- Job: connects a vacuum gauge to its port and carries its pressure cell and housing. Datum: seal face, z = 0; y points back.
- Port: ISO 2861 KF16, 30 across, rim 3, back 15°, recess 17.2 × 2.5.
- Keep clamp room up to z = 15; the housing's opening there is 13.1 across.
- Cell sleeve: foot 3.95 across from z = 16 to 18, then 4.8 up to z = 37. Joined at z = 16, it must otherwise stand free.
- Ceramic above starts at z = 38.
- Guard disc 9.9 × 0.5, held by a DIN 472 ring for a 10 bore.
- Screening can: bore 19.4, rim at z = 34.
- Housing posts meet y = 3.5; M3 countersunk screws come from the front at x = ±5.5, z = 21.75 and 29.25.
- Room inside the housing: 22 across.
- Loads: 4 bar; 100 N at z = 96.
- Clean vacuum, 110 °C bake. 10,000 a year.

One piece of 316L keeps joints out of the gas path and bears the bake. Most of it is round, so it is turned from bar; the slab and screw holes are milled.

The neck is 12.7 mm outside and 9 mm inside. At its foot, 100 N on a 91 mm lever gives about 60 MPa. Above it, two flats leave a slab 7 mm thick, whose back face meets the posts at y = 3.5. The lower screw row is the weakest section, at about 100 MPa.

A 4 mm seat locates the sleeve's foot. The 5.5 mm well above leaves 0.35 mm around the sleeve and 1.05 mm of steel to the screw holes.

The 19.5 mm spigot is 0.1 mm larger than the can's bore, so the can grips it. A 21 mm collar stops the can at z = 34. In the mouth, a 10 mm seat and a 10.4 × 1.1 mm groove take the guard and its ring.

CAD program (OpenSCAD, mm):

```openscad
// Flange. Flange, neck and cell holder in one piece.

$fn = 96;
eps = 0.01;

FLANGE_D = 30;
RIM_T = 3;
TAPER = 15;
RIM_R = 0.5;
RECESS_D = 17.2;  // takes the KF16 centring ring
RECESS_H = 2.5;
EDGE = 0.2;
NECK_D = 12.7;
NECK_FILLET = 0.6;
NECK_BORE = 9;
WELD_Z = 16;  // the cell's sleeve is welded to the floor of this bore
CONE_Z = RIM_T + (FLANGE_D - NECK_D) / 2 * tan(TAPER);
PLAY = 0.1;
BLOCK_D = 21;
SLAB_Z = 18;
SLAB_H = 15;
SLAB_T = 7;
COLLAR_T = 1;
SPIGOT_D = 19.5;
SPIGOT_H = 3.5;  // a knurl raises the spigot further into the cell can
WELL_D = 5.5;
WELL_H = 19.5;
SLEEVE_SEAT = 4;
CASE_SPAN = [11, 7.5];
CASE_HOLE = 3.4;
SINK_D = 6.72;  // countersinks for ISO 10642, which leave the housing no play
BAFFLE_SEAT = 10;
BAFFLE_T = 0.5;
CLIP_Z = 3.3;  // DIN 472 for a bore of 10
CLIP_T = 1;
GROOVE_D = 10.4;
GROOVE_W = 1.1;
BAFFLE_Z = CLIP_Z + CLIP_T;
SEAT_Z = BAFFLE_Z + BAFFLE_T + PLAY / 2;
SLAB_Y = SLAB_T / 2;
SLAB_MID = SLAB_Z + SLAB_H / 2;
CAN_Z = SLAB_Z + SLAB_H + COLLAR_T;
SPIGOT_TOP = CAN_Z + SPIGOT_H;
WELL_Z = SPIGOT_TOP - WELL_H;
CASE_SCREWS = [for (z = [-1, 1], x = [-1, 1]) [x * CASE_SPAN[0] / 2, SLAB_MID + z * CASE_SPAN[1] / 2]];

// The polygon runs past the axis and the neck's top, so that only the rim is rounded within the square.
module half() {
    difference() {
        intersection() {
            square([FLANGE_D, SLAB_Z]);
            offset(r = RIM_R) offset(delta = -RIM_R)
                offset(r = -NECK_FILLET) offset(delta = NECK_FILLET)
                    polygon([
                        [-2, 0], [FLANGE_D / 2, 0], [FLANGE_D / 2, RIM_T], [NECK_D / 2, CONE_Z],
                        [NECK_D / 2, SLAB_Z + 2], [-2, SLAB_Z + 2]
                    ]);
        }
        polygon([
            [-eps, -eps], [RECESS_D / 2 + EDGE + eps, -eps], [RECESS_D / 2, EDGE],
            [RECESS_D / 2, RECESS_H], [-eps, RECESS_H]
        ]);
    }
}

// Slab and collar, both within the block's diameter
module block() {
    intersection() {
        translate([0, 0, SLAB_Z]) cylinder(d = BLOCK_D, h = CAN_Z - SLAB_Z);
        union() {
            translate([-BLOCK_D, -SLAB_Y, SLAB_Z - eps])
                cube([2 * BLOCK_D, SLAB_T, SLAB_H + 2 * eps]);
            translate([-BLOCK_D, -BLOCK_D, SLAB_Z + SLAB_H])
                cube([2 * BLOCK_D, 2 * BLOCK_D, COLLAR_T + eps]);
        }
    }
}

module spigot() {
    rotate_extrude()
        polygon([
            [0, CAN_Z - eps], [SPIGOT_D / 2, CAN_Z - eps], [SPIGOT_D / 2, SPIGOT_TOP - 2 * EDGE],
            [SPIGOT_D / 2 - 2 * EDGE, SPIGOT_TOP], [0, SPIGOT_TOP]
        ]);
}

module bores() {
    for (b = [
        [BAFFLE_SEAT, 0, SEAT_Z],
        [GROOVE_D, CLIP_Z, CLIP_Z + GROOVE_W],
        [NECK_BORE, 0, WELD_Z],
        [SLEEVE_SEAT, WELD_Z - eps, WELL_Z + eps],
        [WELL_D, WELL_Z, SPIGOT_TOP + eps]
    ])
        translate([0, 0, b[1]]) cylinder(d = b[0], h = b[2] - b[1]);
}

// Countersunk from z = 0 downwards
module case_hole() {
    translate([0, 0, -SLAB_T - eps]) cylinder(d = CASE_HOLE, h = SLAB_T + 2 * eps);
    translate([0, 0, -SINK_D / 2]) cylinder(r1 = 0, r2 = SINK_D / 2 + eps, h = SINK_D / 2 + eps);
}

difference() {
    union() {
        rotate_extrude() half();
        block();
        spigot();
    }
    bores();
    rotate([90, 0, 0])
        for (p = CASE_SCREWS)
            translate([p[0], p[1], SLAB_Y]) case_hole();
}
```
